- Closes the top of a linear axis's carriage over a steel sealing band and its rollers. Clean room, ISO class 5; 600 a year.
- Datum: carriage middle; heights from the fixed deck.
- Tooling sits on two pads, 40 to 52 mm from the centre line, 80 long, tops at 18. The pads' outer sides carry grease nipples and a sensor flag and stay free.
- Beyond the pads, four arms run from 40 to 83 lengthwise, 1 to 11.5 high, outer faces 51.2 from the centre line. Each has an M4 thread in that face, 63 out and 6.8 up.
- Four loose roller axles, 102 long, lie across the arms at 44.2 and 78.5, 4.7 up. The cover keeps them in.
- The band peaks at 11.3 and lies flat at both ends.
- A hand may lean on the cover. Lips along the pads, 38 to 40 out, top at 16.2, can back it.
- Lengthwise room: 88 each way.

The cover has to clear the band, stay under the tooling and shut in the axles. It carries no working load, so 0.8 mm sheet is enough. 5052-H32 bends to an inside radius of 0.8 without cracking, and laser and press brake need no tool of their own at 600 a year.

- **Height:** the top lies at 17.4, 0.6 below the tooling. Its underside, at 16.6, clears the band by 5.3. A leaning hand pushes it down 0.4 before the lips take over.
- **Sides:** they lie against the arms, 51.2 out. The axles end at 51, so each has 0.2 of play at either end and cannot escape.
- **Pads:** two notches, 0.5 clear all round, run out through the sides, which leaves nipples and flag free.
- **Ends:** at 85 they clear the arms inside and keep 3 in hand outside. The lower edge stands 1 above the deck, so it passes over the 0.1 band.
- **Corners:** small reliefs keep the bends from running into each other.

Brushed edges and anodising suit the clean room.

The part in FreeCAD (millimetres):

```python
"""Carriage cover. Heights here count from 60 below the deck."""

import FreeCAD as App
import Part
from FreeCAD import Vector

DECK_Z = 60
PAD_X = 52
PAD_INNER_X = 40
PAD_Y = 40
WING_UNDER_Z = DECK_Z + 1
SHEET, BEND_R = 0.8, 0.8
HOOD_Y, HOOD_Z, HOOD_GAP, HOOD_SCREW_Y, HOOD_SCREW_Z = 85, 77.4, 0.5, 63, 66.8
BOTH = (-1, 1)
CLEAR = {3: 3.4, 4: 4.5, 5: 5.5, 6: 6.6}


def box(x, y, z):
    """A box between the limits on each axis."""
    return Part.makeBox(abs(x[1] - x[0]), abs(y[1] - y[0]), abs(z[1] - z[0]), Vector(min(x), min(y), min(z)))


def round_top(shape, radius):
    """Fillet the edges around the top face."""
    top = shape.BoundBox.ZMax
    return shape.makeFillet(radius, [e for e in shape.Edges if e.CenterOfMass.z > top - 0.01])


OUTER_R = BEND_R + SHEET

outside = round_top(box((-PAD_X, PAD_X), (-HOOD_Y, HOOD_Y), (WING_UNDER_Z, HOOD_Z)), OUTER_R)
inner_x, inner_y = PAD_X - SHEET, HOOD_Y - SHEET
inside = round_top(box((-inner_x, inner_x), (-inner_y, inner_y), (WING_UNDER_Z, HOOD_Z - SHEET)), BEND_R)
hood = outside.cut(inside)

for s in BOTH:
    hood = hood.cut(box((s * (PAD_INNER_X - HOOD_GAP), s * PAD_X), (-PAD_Y - HOOD_GAP, PAD_Y + HOOD_GAP), (WING_UNDER_Z, HOOD_Z)))
    for e in BOTH:  # corner reliefs
        corner = (s * (PAD_X - OUTER_R), s * PAD_X)
        hood = hood.cut(box(corner, (e * (HOOD_Y - OUTER_R), e * HOOD_Y), (HOOD_Z - OUTER_R, HOOD_Z)))
        hood = hood.cut(box(corner, (e * (HOOD_Y - SHEET - HOOD_GAP), e * (HOOD_Y - SHEET)), (WING_UNDER_Z, HOOD_Z)))

# cover screws, through both sides
for e in BOTH:
    hood = hood.cut(Part.makeCylinder(CLEAR[4] / 2, 2 * PAD_X, Vector(-PAD_X, e * HOOD_SCREW_Y, HOOD_SCREW_Z), Vector(1, 0, 0)))

result = hood.removeSplitter()
Part.show(result)
```
